Inside a small air gripper, this piston pushes on a finger. Distances are from the flat floor of its cylinder.

- Cylinder: 12 H7, hard anodised, polished and greased. It is plain up to 8.9 mm, then opens to a 12.6 mm mouth, which the seal must not reach.
- Air at 4 to 7 bar enters through a 2.8 mm hole in the middle of the floor. The piston rests on that floor when the gripper is open, held there with 13.5 N.
- The finger has an aluminium nose of 4 mm radius, 7.6 wide. It touches the piston at 7 mm, 1.8 mm above the axis, and rubs downward as the piston moves out 3.2 mm. It presses with up to 73 N.
- Seal: a stock nitrile O-ring, 9 x 1.5, with low drag. After a rest it takes 8 to 12 N to break away.
- Quantity: 2,000 a year.

The piston slides in an anodised bore and is rubbed by an aluminium nose, so acetal suits it: it runs well on both with grease. Turning from rod leaves no mould seam across the seal groove, and 2,000 a year would hardly repay a mould.

The diameter is 11.9 mm, 0.1 less than the bore, and the length of 7 mm meets the nose. The groove's floor is 9.3 mm in diameter, so the 1.5 mm cord has 1.35 mm of room. That 10% squeeze keeps drag low.

The groove starts 1.5 mm from the back and is 2 mm wide. At full stroke its front edge is 6.7 mm from the floor, well short of the mouth, and the lands on both sides guide the piston.

A dish 10 mm wide and 0.5 mm deep lets air spread behind the seated piston, and leaves a flat rim 0.65 mm wide to rest on the floor. At 4 bar it raises the first push from 2.5 N on the feed hole alone to 31 N, against 13.5 N holding it down and up to 12 N of seal drag after a rest, 25.5 N in all. A dish 8 mm wide would give only 20 N, 5.5 N short, and the start would hang on air creeping under the rim.

CAD program (FreeCAD, mm):

```python
"""Piston. The air side lies on z = 0."""

import FreeCAD as App
import Part
from FreeCAD import Vector

PISTON_D = 11.9
PISTON_L = 7
PISTON_C = 0.3
GLAND_D = 9.3  # squeezes the cord by a tenth, as a moving air seal wants
GLAND_W = 2
GLAND_Z = 1.5  # land behind the seal; both lands guide over the whole stroke
DISH_D = 10  # lets the air behind the seated piston, enough to start it at 4 bar
DISH_DEPTH = 0.5

piston = Part.makeCylinder(PISTON_D / 2, PISTON_L)
rims = [e for e in piston.Edges if isinstance(e.Curve, Part.Circle)]
piston = piston.makeChamfer(PISTON_C, rims)

gland = Part.makeCylinder(PISTON_D, GLAND_W, Vector(0, 0, GLAND_Z))
gland = gland.cut(Part.makeCylinder(GLAND_D / 2, GLAND_W, Vector(0, 0, GLAND_Z)))
piston = piston.cut(gland)

piston = piston.cut(Part.makeCylinder(DISH_D / 2, DISH_DEPTH))

result = piston.removeSplitter()
Part.show(result)
```
